A brush motor stands off from a sheet wall on three pillars. All three should be alike, though one of them has a second task. Lengths are from the wall's face.

- Hold the motor's plate at 87 mm. M6 screws enter from both ends, up to 14 mm deep.
- Each pillar takes 150 N sideways at the plate.
- One pillar also carries a chain shoe: a plastic ring with a 13 mm bore, 12 wide, centred at 44.4, that must sit tight and not creep toward the wall.
- That pillar can be moved up and down in a slot of the wall. It passes a slot 14.4 wide in a web that lies on the wall and is 8 thick. It must not turn while its screw is tightened, and there is no room for a spanner.
- 900 a year; damp air.

The web's 14.4 slot suggests the stock: hexagon bar of 14 across flats. Two flats slide in the slot, so the pillar can't turn with its screw, and elsewhere a spanner fits them.

The hexagon runs from the wall to 38.4. There it is turned down to a round shank of 13.08. The shoulder stops the shoe exactly where its 12 mm width is centred on 44.4, and 0.08 of interference holds the ring. The shank then continues to 87, so the shoe can be pressed on from the free end.

Both ends are tapped M6, 16 deep. With 150 N at the plate the foot carries 13 N m, about 47 MPa at the hexagon's corners, which is light for 6061. The foot's corners are chamfered.

CAD program (build123d, mm):

```python
"""Pillar."""

from build123d import *

WALL_T = 3
PITCH = {3: 0.5, 4: 0.7, 5: 0.8, 6: 1, 8: 1.25, 10: 1.5, 12: 1.75}
LEAD_IN = 0.5
TOOTH_W = 2.8
BEARING_W = 9
SPACER_L = 8
SEAL_SPACER_L = 11
FIRST_BEARING = 9
SECOND_BEARING = FIRST_BEARING + BEARING_W + SPACER_L
BORE_DEPTH = SECOND_BEARING + BEARING_W
NEAR_SEAT = BORE_DEPTH + SEAL_SPACER_L
END_TAP = 16
END_DRILL = 20
SHOE_W = 12
WHEEL_PLANE = NEAR_SEAT + TOOTH_W / 2
PILLAR_HEX = 14
PILLAR_D = 13.08
PILLAR_L = {"Short pillar": 54, "Pillar": 87}


def profile(*points):
    """Half the section of a round piece, as (radius, z)."""
    with BuildSketch(Plane.XZ) as sketch:
        with BuildLine():
            Polyline(*points, close=True)
        make_face()
    return sketch.sketch


def hexagon(z, flats):
    with BuildSketch(Plane.XY.offset(z)) as sketch:
        RegularPolygon(flats / 2, 6, major_radius=False)
    return sketch.sketch


def tapped(d, thread, drilled):
    """A blind tapped hole that runs from the origin toward -z."""
    core = (d - PITCH[d]) / 2
    with BuildPart() as hole:
        revolve(profile((0, 0), (d / 2, 0), (d / 2, -thread), (core, -thread), (core, -drilled), (0, -drilled - 0.6 * core)), Axis.Z)
    return hole.part


PILLAR_SHOULDER = WHEEL_PLANE - SHOE_W / 2 - WALL_T
length = PILLAR_L["Pillar"]

flat, corner, shank = PILLAR_HEX / 2 - LEAD_IN, PILLAR_HEX / 2 + 3 * LEAD_IN, PILLAR_D / 2
with BuildPart() as part:
    revolve(profile((0, 0), (flat, 0), (corner, corner - flat), (corner, PILLAR_SHOULDER), (shank, PILLAR_SHOULDER), (shank, length - LEAD_IN), (shank - LEAD_IN, length), (0, length)), Axis.Z)
    extrude(hexagon(0, PILLAR_HEX), length, mode=Mode.INTERSECT)
    with Locations(Pos(0, 0, length), Rot(180, 0, 0)):
        add(tapped(6, END_TAP, END_DRILL), mode=Mode.SUBTRACT)

result = part.part
```
